- Spreads the load of three M4 bolts on the inside of a printed nylon wall. The bolts hold a display figure's eye unit on the other side.
- Datum: midway between the upper two bolts, 6 mm below their line.
- Bolts: at (−8.5, 6), (8.5, 6) and (0, −14), heads 8 mm across, 12 mm long under the head.
- The nylon is 4.5 mm thick between plate and eye unit, whose threads are 6 mm deep.
- Room: a recess in the nylon, 1.5 mm deep, its outline the triangle of the bolts grown by 4.75 mm. Beyond it, a side wall begins 15.5 mm from the datum.
- Load: 50 N down on the eyes, 40 mm out, pulls the upper two bolts with about 50 N each, on top of their tightening.
- Indoors, hidden; one a year.

Nylon creeps under small bolt heads, and then the eyes work loose. Three 8 mm heads round 4.5 mm holes press on about 100 mm² in all. One plate under all three presses on about 460 mm², so the pressure falls to less than a quarter.

The outline is the triangle of the bolts grown by 4.5 mm, which carries each head with 0.5 mm to spare. It is 26 mm wide and 29 mm high, so it stays 2.5 mm clear of the side wall. In its recess it has 4.75 − 4.5 = 0.25 mm of play all round.

Stainless 430, 1.5 mm thick, also suits the bolts' length: 12 − 1.5 − 4.5 = 6 mm, the full depth of the threads. The plate is cut by laser with its three 4.5 mm holes and tumbled, so that no burr digs into the nylon.

The part in FreeCAD (millimetres):

```python
"""Backing plate."""

import FreeCAD as App
import Part
from FreeCAD import Vector

CLEAR = {2.9: 3.2, 3.5: 3.9, 4: 4.5, 5: 5.5}
MOUNT_HOLES = [(-8.5, 6), (0, -14), (8.5, 6)]
MOUNT_EDGE = 4.5
BACKING_T = 1.5


def mount_outline(play=0):
    """The triangle of the bolts, grown by MOUNT_EDGE and any play."""
    points = [Vector(x, y, 0) for x, y in MOUNT_HOLES]
    triangle = Part.Face(Part.makePolygon(points + points[:1]))
    return triangle.makeOffset2D(MOUNT_EDGE + play)


plate = mount_outline().extrude(Vector(0, 0, BACKING_T))
for x, y in MOUNT_HOLES:
    plate = plate.cut(Part.makeCylinder(CLEAR[4] / 2, BACKING_T + 2, Vector(x, y, -1)))

result = plate
Part.show(result)
```
